The front of a small cube robot for schools needs a face with two eyes that measure distance and a mouth of 64 light dots, removable without tools once the lid is off. Heights are from the table and y is rearward from the body's centre: the body's front is at y −36.5 and its underside at 11 mm; grooves in its front corners, open at the top, widen from x ±29.6 at y −35.5 to ±32.1 at y −33 and run from a ledge at 35.4 up to the lid at 68; between them the body is open back to a wall at y −27.6, notched for the socket behind the eyes. The eyes are 16 mm cans, 12 long and 27 apart at height 53.4, on a 48.4 × 22.8 board with holes at 43 × 17.4; the dots, at 3.55 pitch round height 28, sit on a 37.2 × 30 board, 0.8 thick, with holes at 32 × 24.8. We need 1,000 a year for rooms up to 35 °C, and nothing may stand forward of y −55.

Both boards need an exact distance from the front surface, so the face is one block with a seat for each, 9.9 mm deep at the mouth and 14.9 at the eyes, where it reaches into the body. Printed front down in PLA, its visible side lies on the bed and the seats open upward.

The mouth stays closed. Light passes a 0.8 mm skin, and every dot has its own 2.6 mm square well, with 0.95 mm webs that keep neighbouring colours apart. The matrix board sits 4.3 mm behind the front. Its 1.6 × 4 screws grip 3.2 mm, two diameters, and their holes stop 0.6 mm short of the surface.

The cans stand in 16.4 mm bores behind 45-degree countersinks, 1.5 mm back from the front, where a knock on a flat surface misses them.

Dovetail flanges slide down the body's grooves, stand on the ledge and end 0.1 mm below the lid, which traps them. The sides slope inward at about 45 degrees and carry on the body's bevels.

The model, in build123d:

```python
"""Face."""

import collections
from build123d import *

CUBE = 73
BEVEL = 5.1  # all twelve edges; each corner is a hexagonal facet
UNDER = 11  # ground clearance
BOTTOM_H, MIDDLE_H = 24.4, 32.6
HALF = CUBE / 2
FLAT = HALF - BEVEL
LOW_SEAM = UNDER + BOTTOM_H
HIGH_SEAM = LOW_SEAM + MIDDLE_H
FIT, LEAD_IN = 0.2, 0.4  # play between printed pieces, and the chamfer at the mouth of a seat
PILOT_D = 1.6
SHORT = 6
TIP_ROOM, PILOT_SINK = 0.6, 0.3
PCB_T = 1.6
LINE_SCREW_Y = -13.7
FACE_BACK, FACE_FRONT = -HALF - FIT / 2, -HALF - 10
FACE_LOW, FACE_HIGH = UNDER + FIT, HIGH_SEAM - FIT / 2
FACE_INSET, CHIN_W, CHIN_H = 10.3, 5.7, 9.6
FACE_LAND = 0.3  # blunts the mask's rear edge to one bead
EYE_X, EYE_Z, EYE_SINK_D, BROW_D = 13.5, UNDER + 42.4, 19.5, 25
CAN_D = 16
CAN_H = 12
CAN_SUNK = 1.5
TENON_X, TENON_NECK, DOVETAIL, DOVETAIL_LAND = 29.6, 1, 2.5, 1.6
SONAR_L, SONAR_W, SONAR_HOLES, SONAR_SOCKET_Y = 48.4, 22.8, (43, 17.4), 5.5
SONAR_FRONT = FACE_FRONT + CAN_SUNK + CAN_H
PIN_ROOM = 2.2  # on the side of a board away from its socket, for the socket's pins
DOTS, DOT_PITCH, MOUTH_Z = 8, 3.55, UNDER + 17
SKIN, WELL, WELL_DEEP, MATRIX_SUNK = 0.8, 2.6, 3.2, 4.3  # light wells behind the closed skin
MATRIX_L, MATRIX_W, MATRIX_HOLES, MATRIX_R = 37.2, 30, (32, 24.8), 2.6
MATRIX_T = 0.8
MATRIX_PILOT_D = 1.3
MARGIN_L, MARGIN_W = 18, 4.4  # room for the matrix's capacitors and socket pins
LUG_X = 21
LUG_Y = (-20.5, 30)
RING_HOLES = 42
Series = collections.namedtuple("Series", "name amps pitch pin hole end front back high wall floor mated key side_y side_z side_tail")
PH = Series("PH", 2, 2, 0.5, 0.75, 1.95, 2.8, 1.7, 6, 0.55, 1.4, 8, 1.6, -0.25, 3, 1.35)
SIDES = (-1, 1)
HANGING = (Align.CENTER, Align.CENTER, Align.MAX)
FACING_REAR = Rot(-90, 0, 0)


def corners(width, length):
    return [(sx * width / 2, sy * length / 2) for sx in SIDES for sy in SIDES]


MOUNTS = {
    "Main board": [(s * LUG_X, y) for y in LUG_Y for s in SIDES],
    "Light board": corners(RING_HOLES, RING_HOLES),
    "Sonar board": corners(*SONAR_HOLES),
    "Matrix board": corners(*MATRIX_HOLES),
    "Line board": [(0, LINE_SCREW_Y)],
}


def pilots(places, depth):
    """Holes for thread-forming screws; the z of each place points out of its hole."""
    with Locations(*places):
        CounterSinkHole(PILOT_D / 2, PILOT_D / 2 + PILOT_SINK, depth, counter_sink_angle=90)


def outline(plane, points):
    """A closed polygon on a plane."""
    with BuildSketch(plane) as sketch:
        with BuildLine():
            Polyline(*points, close=True)
        make_face()
    return sketch.sketch


def both_sides(points):
    """The whole outline from its right half."""
    return [*points, *[(-u, v) for u, v in reversed(points)]]


def upright(y):
    """The plane across the robot at y, with x to the right and z up; its normal points forward."""
    return Plane.XZ.offset(-y)


depth = FACE_BACK - FACE_FRONT
neck_x, neck_y = TENON_X - FIT, -HALF + TENON_NECK + FIT / 2
rear = neck_y + DOVETAIL + DOVETAIL_LAND - 1.5 * FIT
tenon = both_sides([(neck_x, FACE_BACK), (neck_x, neck_y), (neck_x + DOVETAIL, neck_y + DOVETAIL), (neck_x + DOVETAIL, rear)])
eyes = [(s * EYE_X, EYE_Z) for s in SIDES]
field, bore, mouth = DOTS * DOT_PITCH - (DOT_PITCH - WELL), CAN_D / 2 + FIT, FIT + LEAD_IN
with BuildPart() as face:
    # the mask carries the cube's upright bevels on to its front
    loft([outline(upright(y), both_sides([(half - CHIN_W, FACE_LOW), (half, FACE_LOW + CHIN_H), (half, FACE_HIGH)]))
          for y, half in ((FACE_BACK, FLAT - FACE_LAND), (FACE_BACK - FACE_LAND, FLAT - FACE_LAND), (FACE_FRONT, FLAT - FACE_INSET))], ruled=True)
    with BuildSketch(upright(FACE_BACK)):
        with Locations(*eyes):
            Circle(BROW_D / 2)
    extrude(amount=depth)
    with BuildPart() as dovetail:
        extrude(outline(Plane.XY.offset(LOW_SEAM), tenon), FACE_HIGH - LOW_SEAM, dir=(0, 0, 1))
        chamfer(dovetail.edges().group_by(Axis.Z)[0].sort_by(Axis.Y)[1:], LEAD_IN)
    with Locations(upright(FACE_FRONT)):
        with Locations(*eyes):
            CounterSinkHole(bore, EYE_SINK_D / 2, rear - FACE_FRONT, counter_sink_angle=90)
    # seat of the distance sensor
    with BuildSketch(upright(SONAR_FRONT)):
        with Locations((0, EYE_Z)):
            Rectangle(SONAR_L + 2 * FIT, SONAR_W + 2 * FIT)
    extrude(amount=SONAR_FRONT - rear, mode=Mode.SUBTRACT)
    with BuildSketch(upright(rear)):
        with Locations((0, EYE_Z)):
            Rectangle(SONAR_L + 2 * mouth, SONAR_W + 2 * mouth)
    extrude(amount=LEAD_IN, taper=45, mode=Mode.SUBTRACT)
    with BuildSketch(upright(SONAR_FRONT)):
        with Locations((0, EYE_Z + SONAR_SOCKET_Y)):
            Rectangle(4 * PH.pitch, 2 * PH.pitch)
    extrude(amount=PIN_ROOM, mode=Mode.SUBTRACT)
    pilots([Pos(x, SONAR_FRONT, EYE_Z + z) * FACING_REAR for x, z in MOUNTS["Sonar board"]], SHORT - PCB_T + TIP_ROOM)
    with Locations(*[Pos(x, SONAR_FRONT, z) * FACING_REAR for x, z in eyes]):
        Cone(bore, bore + LEAD_IN, LEAD_IN, align=HANGING, mode=Mode.SUBTRACT)
    # seat of the matrix, with a light well for each dot
    with BuildSketch(upright(FACE_FRONT + MATRIX_SUNK)):
        with Locations((0, MOUTH_Z)):
            RectangleRounded(MATRIX_L + 2 * FIT, MATRIX_W + 2 * FIT, MATRIX_R + FIT)
    extrude(amount=FACE_FRONT + MATRIX_SUNK - rear, mode=Mode.SUBTRACT)
    with BuildSketch(upright(FACE_BACK)) as entry:
        with Locations((0, MOUTH_Z)):
            RectangleRounded(MATRIX_L + 2 * mouth, MATRIX_W + 2 * mouth, MATRIX_R + mouth)
    extrude(amount=LEAD_IN, taper=45, mode=Mode.SUBTRACT)
    extrude(entry.sketch, FACE_BACK - rear, mode=Mode.SUBTRACT)
    with BuildSketch(upright(FACE_FRONT + MATRIX_SUNK)):
        with Locations((0, MOUTH_Z)):
            Rectangle(field, field)
    extrude(amount=MATRIX_SUNK - WELL_DEEP, mode=Mode.SUBTRACT)
    with BuildSketch(upright(FACE_FRONT + MATRIX_SUNK)):
        with Locations(*[(s * (field + MARGIN_W) / 2, MOUTH_Z) for s in SIDES]):
            Rectangle(MARGIN_W - 1.2, MARGIN_L)
    extrude(amount=PIN_ROOM + PCB_T - MATRIX_T, mode=Mode.SUBTRACT)
    with BuildSketch(upright(FACE_FRONT + WELL_DEEP)):
        with Locations((0, MOUTH_Z)):
            with GridLocations(DOT_PITCH, DOT_PITCH, DOTS, DOTS):
                Rectangle(WELL, WELL)
    extrude(amount=WELL_DEEP - SKIN, mode=Mode.SUBTRACT)
    with Locations(*[Pos(x, FACE_FRONT + MATRIX_SUNK, MOUTH_Z + z) * FACING_REAR for x, z in MOUNTS["Matrix board"]]):
        Cylinder(MATRIX_PILOT_D / 2, MATRIX_SUNK - TIP_ROOM, align=HANGING, mode=Mode.SUBTRACT)

result = face.part
```
